A bar with lidars and an antenna crosses the front of a driverless machine. Two brackets, 500 apart, hold it ahead of a cross tube. Datum: the tube's front face and lower edge.

- Start from the tube's front face, which is 25 high.
- Offer a level seat 105 above the datum for the bar's 6 mm base plate.
- Hold two M6 screws, put in from above, 78.5 and 113.5 ahead of the tube.
- Stay within 140 mm of the tube; a front panel stands beyond.
- Carry 400 N downward at the screws. This is one bracket's share when someone leans with 200 N on the bar's end.
- Keep the sensors' aim after knocks.
- 300 a year.

The seat is higher than the tube and ahead of it, so one bend makes the part: an angle, 60 wide, laser cut and folded from 6 mm S235. The steel welds straight to the tube.

The lever from the tube's face to the middle of the screws is 96 mm. 400 N × 96 mm = 38 N m, on a section 60 × 6, gives 107 MPa. That is under half of the yield, so a lean doesn't set the sensors askew.

The upright leg starts 5 mm above the tube's lower edge, so there is a ledge for the weld. The top leaf reaches 128.5 mm forward, 15 past the front screw. At 6 mm it is thick enough to tap M6 directly, so no nuts have to be held under the bar.

The model, in CadQuery:

```python
"""Bar bracket. y: rearward, z: up, x = 0 in the bracket's middle. The tube's front face is at y = 23.5, its lower edge at z = 1100."""

import cadquery as cq

BROW_Z = 1205
SLIM = 25
CAGE_TOP = 1100
CROSS_Y = 36
BAR_BRACKET_T = 6
BAR_SCREWS_Y = (-55, -90)
BEND_R = 8  # inner radius

back = CROSS_Y - SLIM / 2
front = BAR_SCREWS_Y[1] - 15
inner_y, inner_z = back - BAR_BRACKET_T, BROW_Z - BAR_BRACKET_T

bracket = (
    cq.Workplane("YZ")
    .polyline([
        (back, CAGE_TOP + 5),
        (back, BROW_Z),
        (front, BROW_Z),
        (front, inner_z),
        (inner_y, inner_z),
        (inner_y, CAGE_TOP + 5),
    ])
    .close()
    .extrude(30, both=True)
    .edges(cq.selectors.NearestToPointSelector((0, inner_y, inner_z)))
    .fillet(BEND_R)
    .edges("|X and >Y and >Z")
    .fillet(BEND_R + BAR_BRACKET_T)
    .faces(">Z")
    .workplane(origin=(0, 0, BROW_Z))
    .pushPoints([(0, y) for y in BAR_SCREWS_Y])
    .hole(6)
)

result = bracket
```
